Under the deck of a packaging cell a control cabinet rests on two members that run from the front bottom rail to the rear one. Design that member.
- The rails are stainless box, 101.6 high, with 1,422.2 mm clear between their facing sides. The member lies between them, its top level with theirs; nothing may hang lower than they do.
- The cabinet weighs about 80 kg, shared by two members. Its lugs are bolted to the top by two M6 screws, 91.1 and 201.1 mm from the front rail. Their threads are in round bosses, 12.7 mm in diameter and 20 long, welded in flush.
- Half of the members also carry a 10 kg tray, centred 1,261 mm from the front rail.
- A fitter may stand on it: 1 kN at mid-span.
- Wet cleaning; 48 a year.

Stainless box of 50.8 × 101.6 mm with a 4.76 mm wall, sawn square to 1,422.2 mm, fills the gap between the rails. Stood on edge it has their height, so the top and bottom come level without packing. Both ends weld to the rails' sides; at the rails' rounded corners the weld has a gap to fill.

The fitter's weight decides the load: 1 kN at mid-span gives 356 N m, about 11 MPa, and a sag of 0.19 mm. The section is stronger than it needs to be; its height comes from the rails.

The top wall has two 12.8 mm holes on its middle line, 91.1 and 201.1 mm from the front end, in which the 12.7 mm bosses are welded. They go through the top wall only, so the member stays closed below. The 50.8 mm width leaves 19 mm of metal on each side of a hole.

The model, in build123d:

```python
"""Floor bearer; x runs to the rear from its middle. CABINET_BOLTS_Y counts from the frame's front, 88.9 mm ahead of the bearer's front end."""

from build123d import *

PLATE = 4.76
BOSS_HOLE = 12.8
DEPTH = 1600
POST, RAIL, BEARER, CORNER = 101.6, 76.2, 50.8, 8
WALL = PLATE
FLOOR_SPAN = DEPTH - POST - RAIL
CABINET_BOLTS_Y = (180, 290)
LOW = (Align.CENTER, Align.CENTER, Align.MIN)
DOWN = (0, 0, -1)


def bore(at, along, d, depth):
    """A round hole that starts at a point of the piece being built."""
    with Locations(Plane(at, z_dir=along)):
        Cylinder(d / 2, depth, align=LOW, mode=Mode.SUBTRACT)


def box_section(w, h, wall=WALL, corner=CORNER):
    with BuildSketch() as sketch:
        RectangleRounded(w, h, corner)
        RectangleRounded(w - 2 * wall, h - 2 * wall, corner - wall, mode=Mode.SUBTRACT)
    return sketch.sketch


def box_tube(length, w=RAIL, h=POST):
    with BuildPart() as tube:
        extrude(Plane.YZ * box_section(w, h), amount=length / 2, both=True)
    return tube.part


with BuildPart() as bearer:
    add(box_tube(FLOOR_SPAN, BEARER))
    for y in CABINET_BOLTS_Y:
        bore((y - DEPTH / 2, 0, POST / 2), DOWN, BOSS_HOLE, WALL)

result = bearer.part
```
